Outer skin of a toy car's bonnet, 2,000 a year. It ships flat; the customer folds it cold and fits it without glue. Our sheet bends no tighter than eight times its thickness.

Take x from the front axle, z from the floor top. The outside is 102 mm wide. The top passes x = −56, z = 42.3 and rises 5° rearward, to a windscreen that leans back 11.5° from x = 63. In front, a 3 mm former at x = −57.5 to −54.5 has two 2 mm high tabs, 7 to 26 mm either side of the middle. The floor takes tabs at x = −17 to −7 and 50 to 58 on both sides. Each mudguard latches through the side at x = −2.5 to 15.5, z = 21.5 to 24.5.

We glue 1.5 mm backing inside the flat areas. A prop underneath carries a 50 N hand. The electronics below need air, and the bends may have at most 14 mm outside radius.

At most 14 mm outside radius and eight times thickness inside allow a sheet of about 1.55 mm, so I choose 1.5 mm plywood with a 12 mm inside and 13.5 mm outside radius. It is laser-cut flat.

Each bend is a living hinge of 11 slit rows. The slits are 21 mm long with 10 mm bridges between them, and alternate rows are offset by half a pitch, so the wood twists a little at every row instead of cracking at one. They are 1.1 mm wide and narrow to 0.6 mm at the ends, which leaves more wood at the bridges. The backing stiffens only the flats, so the hinges stay free.

Two tabs a side enter the floor. A short lip reaches over the nose, with two slots for the former's tabs. The tabs pass the 1.5 mm backing first, so only their tapered last 0.5 mm enters this skin; matching slots in the backing grip them by their ends. Each side has a slot for the mudguard's latch. Six angled vents in the top let air through, and a 0.3 mm seam keeps the rear edge off the windscreen.

The model, in CadQuery:

```python
"""Bonnet."""

from math import cos, radians, sin, tan
import cadquery as cq

PLY = 3                     # sanded sheets, sorted to 0.1 either way; each batch is measured, and its slots are set on a test comb
GRIP = 0.1                  # a slot is so much smaller than its tab
FLOAT = 0.2                 # room in front of the former's tabs in their slots; behind them it is three times as much
LEAD = 0.5                  # lead-in on tabs
SIDES = (-1, 1)             # left, right
WHEELBASE = 192
BONNET_HALF = 51
GRILLE_X = -60.5
LIP_TAB = (7, 26)
SKIN, BEND_R = PLY / 2, 13.5
SLIT_ROWS, SLIT_BRIDGE, SLIT_W, SLIT_END_W, SLIT_TAPER = 11, 10, 1.1, 0.6, 9
BONNET_AT, BONNET_SLOPE = (-56, 42.3), 5        # a point of its top, and its rise
BONNET_SLITS = (5, 31, 5)                       # first centre, pitch, slits in a row
BONNET_TABS = ((-17, -7), (50, 58))
LIP_L, LIP_HALF = 7.5, (33.5, 27.5)
VENT, VENT_X, VENT_PITCH, VENTS = [(0, 7.5), (4, 7.5), (4, 23), (13, 32.5), (8.5, 32.5), (0, 23.5)], 88.5, 9.7, 3
SEAM = 0.3
GUARD_X, GUARD_Z = (-42, 150), 21.5
GUARD_LATCH = (39.5, 57.5)
SCREEN_X, SCREEN_LEAN = 63, 11.5
FORMER_X = GRILLE_X + PLY
BONNET_X = FORMER_X + PLY


def leaning(x, z, angle):
    """A plane across the car that leans back; its y runs up its face, its z toward the tail."""
    return cq.Plane(origin=(x, 0, z), xDir=(0, 1, 0), normal=(cos(radians(angle)), 0, -sin(radians(angle))))


SLOPE = radians(BONNET_SLOPE)
BONNET_TOP = cq.Plane(
    origin=(BONNET_AT[0], 0, BONNET_AT[1]),
    xDir=(cos(SLOPE), 0, sin(SLOPE)),
    normal=(-sin(SLOPE), 0, cos(SLOPE)),
)


def bonnet_z(x, depth):
    """Height at x of the line that lies so deep under the bonnet's top."""
    return BONNET_AT[1] + (x - BONNET_AT[0]) * tan(SLOPE) - depth / cos(SLOPE)


def bonnet_end(depth):
    """Where that line ends at the windscreen: (x, z)."""
    foot, lean = SCREEN_X - SEAM, tan(radians(SCREEN_LEAN))
    z = bonnet_z(foot, depth) / (1 - lean * tan(SLOPE))
    return foot + z * lean, z


def bonnet_side():
    """The flat side, up to where the bend begins."""
    points = [(BONNET_X, 0)]
    for a, b in BONNET_TABS:
        points += [(a, 0), (a, LEAD - PLY), (a + LEAD, -PLY), (b - LEAD, -PLY), (b, LEAD - PLY), (b, 0)]
    points += [(SCREEN_X - SEAM, 0), bonnet_end(BEND_R), (BONNET_X, bonnet_z(BONNET_X, BEND_R))]
    return (
        cq.Workplane("XZ")
        .polyline(points).close()
        .moveTo(GUARD_X[0] + sum(GUARD_LATCH) / 2, GUARD_Z + PLY / 2)
        .rect(GUARD_LATCH[1] - GUARD_LATCH[0] - GRIP, PLY - GRIP)
        .extrude(SKIN)
    )


def roof(top, half, start, end):
    """A cover's top with its two bends, as far as the plane "end". The sheet is laid over the room under it, so its cut edge stays square."""
    r = BEND_R - SKIN
    flat, mid = half - BEND_R, r * sin(radians(45))
    room = (
        cq.Workplane(cq.Plane(origin=top.toWorldCoords((start, 0, 0)), xDir=top.yDir, normal=top.xDir))
        .moveTo(half - SKIN, -BEND_R)
        .threePointArc((flat + mid, mid - BEND_R), (flat, -SKIN))
        .lineTo(-flat, -SKIN)
        .threePointArc((-flat - mid, mid - BEND_R), (SKIN - half, -BEND_R))
        .close()
        .extrude(WHEELBASE)
        .cut(cq.Workplane(end).rect(300, 300).extrude(WHEELBASE))
    )
    faces = room.faces().filter(lambda face: face.normalAt().dot(top.zDir) > 0.5).vals()
    return cq.Workplane().newObject([face.thicken(SKIN) for face in faces]).combine()


def hinge_slits(top, half, first, pitch, count):
    """The living hinge: rows of slits around both bends."""
    end = (pitch - SLIT_BRIDGE) / 2
    u, w, e = end - SLIT_TAPER, SLIT_W / 2, SLIT_END_W / 2
    slit = (
        cq.Workplane()
        .polyline([(u, w), (end, e), (end, -e), (u, -w), (-u, -w), (-end, -e), (-end, e), (-u, w)])
        .close()
        .extrude(SKIN + 2 * LEAD)
        .val()
    )
    cuts = []
    for row in range(SLIT_ROWS):
        angle = 90 * (row + 0.5) / SLIT_ROWS
        centres = [first + (k - row % 2 / 2) * pitch for k in range(count + row % 2)]
        for s in SIDES:
            face = (
                top.location
                * cq.Location((0, s * (half - BEND_R), -BEND_R))
                * cq.Location((0, 0, 0), (1, 0, 0), -s * angle)
            )
            cuts += [slit.moved(face * cq.Location((c, 0, BEND_R - SKIN - LEAD))) for c in centres]
    return cq.Compound.makeCompound(cuts)


def bonnet_x(x, depth=SKIN / 2):
    """Distance along the bonnet's top to where the line at that depth passes x."""
    return (x - BONNET_AT[0]) / cos(SLOPE) - depth * tan(SLOPE)


def bonnet_lip():
    back, front = bonnet_x(BONNET_X), bonnet_x(BONNET_X - LIP_L)
    wide, narrow = LIP_HALF
    points = [(back + 1, wide), (back, wide), (front, narrow), (front, -narrow), (back, -wide), (back + 1, -wide)]
    sketch = cq.Sketch().polygon([*points, points[0]]).vertices("<X").fillet(2)
    return cq.Workplane(BONNET_TOP).placeSketch(sketch).extrude(-SKIN)


def bonnet_openings():
    """Six vents, and the two slots that take the tapered ends of the former's tabs; the backing's slots grip the tabs."""
    openings = cq.Workplane(BONNET_TOP)
    for s in SIDES:
        for k in range(VENTS):
            openings = openings.polyline([(VENT_X + k * VENT_PITCH + x, s * y) for x, y in VENT]).close()
    u0 = bonnet_x(FORMER_X) - FLOAT + GRIP / 2
    u1 = bonnet_x(BONNET_X) + 3 * FLOAT - GRIP / 2
    v0, v1 = LIP_TAB[0] + GRIP / 2, LIP_TAB[1] - GRIP / 2
    for s in SIDES:
        openings = openings.polyline([(u0, s * v0), (u1, s * v0), (u1, s * v1), (u0, s * v1)]).close()
    return openings.extrude(-SKIN)


side, top = bonnet_side(), roof(BONNET_TOP, BONNET_HALF, -BEND_R, leaning(SCREEN_X - SEAM, 0, SCREEN_LEAN))
part = (
    top
    .cut(cq.Workplane("YZ", origin=(BONNET_X, 0, 0)).rect(300, 300).extrude(-WHEELBASE))
    .union(bonnet_lip())
    .cut(bonnet_openings())
    .cut(hinge_slits(BONNET_TOP, BONNET_HALF, *BONNET_SLITS))
)
for y in (SKIN - BONNET_HALF, BONNET_HALF):
    part = part.union(side.translate((0, y, 0)))

result = part
```
